A coil moulded in resin has an iron yoke inside that must be earthed through the plug. This terminal makes the link. Take x along the coil's axis from the end face of the valve body, which lies 0.3 mm short of the coil's inner end, y sideways, z up from the axis.

- Plug end: 6.3 × 0.8 mm to EN 175301-803 form A, standing across the axis at x = 7.5, y = 0
- The live terminals end at z = 42.5; earth must connect first and part last
- Yoke: an end plate of wound steel strip from x = 2.5 to 5.2, its top edge at z = 20; every layer must be connected
- A slit in that plate, from y = -5.75 to -4.25, must not be bridged
- Resin surrounds the part up to z = 31, and plugging must not work it loose
- Indoor machines, splashing water
- 100,000 pieces yearly

The yoke's layers show their edges on top, so the terminal gets a foot that lies across them. The strip is bent through 90° with an inside radius of 0.8 mm, and the foot runs back to x = 2.5. It covers all 2.7 mm of the plate, and a laser weld joins every layer.

That weld decides the material. Brass loses zinc under a laser, while low-carbon steel DC01 welds readily to the steel strip. Nickel plating protects the contact face from rust.

The blade keeps its 6.3 mm width down to the foot, so one straight strip is enough. Its edge stays 1.1 mm from the slit. The tip reaches z = 44, which is 1.5 mm above the live ones.

A 2.5 mm hole at z = 26.5 fills with resin and locks the blade against pulling. Stamping makes outline, hole and bend in one tool.

The part in CadQuery (millimetres):

```python
"""Earth blade. Here x = 0 is the middle of the blade's thickness, which stands at x = 7.5 in the coil; y and z are the coil's."""

import cadquery as cq

POLE_FLANGE_T = 2.5
PLUG_AT = 16.5
PEDESTAL_TOP = 31
YOKE_AT = POLE_FLANGE_T
YOKE_H = 40
BLADE_W, BLADE_T, BLADE_PITCH, BLADE_OUT, EARTH_LEAD = 6.3, 0.8, 18, 11.5, 1.5  # EN 175301-803 form A
BLADE_TIP, BLADE_HOLE_D, BLADE_HOLE_Z, BLADE_BEND_R = 1, 2.5, 26.5, 0.8
BLADE_TOP, EARTH_FOOT_L = PEDESTAL_TOP + BLADE_OUT, PLUG_AT - BLADE_PITCH / 2 - YOKE_AT

bend_top = YOKE_H / 2 + BLADE_T + BLADE_BEND_R
bend_x = -BLADE_T / 2 - BLADE_BEND_R
tip = BLADE_TOP + EARTH_LEAD

blade = (
    cq.Workplane("XZ")
    .moveTo(BLADE_T / 2, tip)
    .lineTo(BLADE_T / 2, bend_top)
    .tangentArcPoint((bend_x, YOKE_H / 2), relative=False)
    .lineTo(-EARTH_FOOT_L, YOKE_H / 2)
    .lineTo(-EARTH_FOOT_L, YOKE_H / 2 + BLADE_T)
    .lineTo(bend_x, YOKE_H / 2 + BLADE_T)
    .tangentArcPoint((-BLADE_T / 2, bend_top), relative=False)
    .lineTo(-BLADE_T / 2, tip)
    .close()
    .extrude(BLADE_W / 2, both=True)
    .faces(">Z")
    .edges("|X")
    .fillet(BLADE_TIP)
)

# the resin keys through it
hole = (
    cq.Workplane("YZ")
    .center(0, BLADE_HOLE_Z)
    .circle(BLADE_HOLE_D / 2)
    .extrude(BLADE_T, both=True)
)

result = blade.cut(hole)
```
